The shin turns on this pin. Measured along it from the thigh's outer face:

- 0 to 35: thigh, with two taper roller bearings of 17 mm bore, whose load centres are at 4 and 31. The backs of their inner rings face outward and are 28 mm across, each under a 0.5 mm grease ring that ends flush with the thigh. Between the inner rings stands a spacer of 17.5 mm bore, about 10 mm long and picked to set the bearings' play.
- 35 to 61: shin, bore 17.
- 61 to 84.2: a second cheek of the shin, bore 17.

The pin goes in from the thigh's side. Inner rings, shin and cheek must be clamped into one stack that turns together; a washer 36 mm across closes the far end.

A drive rod pulls on the shin at 60 mm with up to 8 kN, along the leg. That is the drive's peak; 2.8 kN is usual. The joint swings 90 degrees, indoors, greased and shielded. Please plan for 80 a year.

The rod pulls 29 mm outside the nearer bearing's load centre, so bending rules: 8 kN x 29 mm = 232 N m. In 17 mm that is 232,000 / 482 = 481 MPa. Mild steel would yield, and 7075 aluminium, at about 500, would have next to nothing to spare. So the pin is 42CrMo4, bought tempered, turned in two chuckings and blackened. At the usual 2.8 kN it sees about 170 MPa.

The shaft is 16.98 mm, to slide through all the bores; retaining compound then takes up the play in the bearings. A head 24 mm across and 3 high presses on the first inner ring through its grease ring, well within the 28 mm.

The far end stops 0.5 mm short of the cheek's face. An M8 screw in that end therefore draws the washer on to the cheek, and not on to the pin, and clamps the whole stack. Both ends are bevelled by 1 mm.

The part in build123d (millimetres):

```python
"""Knee pin. It lies along z: the thigh's outer face is at z = 44, and the far end points toward -z."""

from typing import NamedTuple
from build123d import *

SNUG = 0.02
END_PLAY = 0.2
PITCH = {2: 0.4, 2.5: 0.45, 3: 0.5, 4: 0.7, 5: 0.8, 6: 1, 8: 1.25}
LENGTHS = (4, 5, 6, 8, 10, 12, 14, 16, 20, 22, 25, 30, 35, 40)
TAPPING_LENGTHS = (6.5, 9.5, 13, 16, 19, 25)
THIGH_X = (9, 44)
KNEE_BEARING = (17, 40, 13.25)
KNEE_ROD_X = -10
KNEE_WASHER = (36, 6)
KNEE_CHEEK_T = 18
KNEE_SHOULDER = 24
BUSHES = {"gimbal": (4, 6, 3), "ankle": (8, 10, 8), "knee": (10, 14, 12)}
X = Vector(1, 0, 0)
Y = Vector(0, 1, 0)
CUT = Mode.SUBTRACT


def frame(origin, z, x=None):
    return Plane(origin=origin, x_dir=x if x is not None else (X if abs(z.X) < 0.5 else Y), z_dir=z).location


def outline(*corners):
    """A polygon; a corner's third number is its radius."""
    with BuildSketch() as sketch:
        area = sum(a[0] * b[1] - a[1] * b[0] for a, b in zip(corners, corners[1:] + corners[:1]))
        Polygon(*[c[:2] for c in corners[::1 if area > 0 else -1]], align=None)
        for x, y, radius in (c for c in corners if len(c) > 2 and c[2]):
            fillet(sketch.vertices().sort_by_distance((x, y, 0))[0], radius)
    return sketch.sketch


def turn(*profile, mode=Mode.ADD):
    """Revolves a profile of (diameter, z) about z."""
    return revolve(Plane.XZ * outline(*[(p[0] / 2, *p[1:]) for p in profile]), Axis.Z, mode=mode)


def rounds(places, *profile, mode=CUT):
    """The same turned feature, a hole unless said otherwise, at each place."""
    with BuildPart() as tool:
        turn(*profile)
    with Locations(*places):
        add(tool.part, mode=mode)


def holes(places, d, z0, z1, mode=CUT):
    rounds(places, (0, z0), (d, z0), (d, z1), (0, z1), mode=mode)


class Bolts(NamedTuple):
    """A group of screws. Each place lies on the face that the thread starts in, with z toward the head."""
    places: list
    m: float
    grip: float  # to the seat of the head, or to the top of a countersunk one
    kind: str = "cap"
    sink: float = 0  # counterbore over that
    bite: float = 1.5  # least thread in use, in diameters

    @property
    def length(self):
        return next(n for n in (TAPPING_LENGTHS if self.kind == "tapping" else LENGTHS) if n >= self.grip + self.bite * self.m - 0.01)

    def moved(self, by):
        return self._replace(places=[by * p for p in self.places])


def tapped(bolts, through=0.0):
    """Threads, blind with the tap drill running on under them unless a depth right through is given; pilot holes for tapping screws."""
    m, used = bolts.m, bolts.length - bolts.grip
    if bolts.kind == "tapping":
        holes(bolts.places, round(0.78 * m, 1), 0, -used - 1)
    elif through:
        holes(bolts.places, m, 0.2, -through)
    else:
        core, thread = m - PITCH[m], used + 1.5 * PITCH[m]
        drilled = thread + 1.6 * PITCH[m]
        rounds(bolts.places, (0, 0.2), (m, 0.2), (m, -thread), (core, -thread), (core, -drilled), (0, -drilled - 0.3 * core))


KNEE_CHEEK_X = KNEE_ROD_X - BUSHES["knee"][2] - END_PLAY - KNEE_CHEEK_T
KNEE_BOLT = Bolts([frame((KNEE_CHEEK_X + 0.5, 0, 0), -X)], 8, KNEE_WASHER[1] + 0.4, "flat", 0.1)

head, end, d = THIGH_X[1], KNEE_CHEEK_X + 0.5, KNEE_BEARING[0] - SNUG
with BuildPart() as pin:
    turn((0, head + 3), (KNEE_SHOULDER - 2, head + 3), (KNEE_SHOULDER, head + 2), (KNEE_SHOULDER, head), (d, head), (d, end + 1), (d - 2, end), (0, end))
    tapped(KNEE_BOLT.moved(Rot(0, -90, 0)))

result = pin.part
```
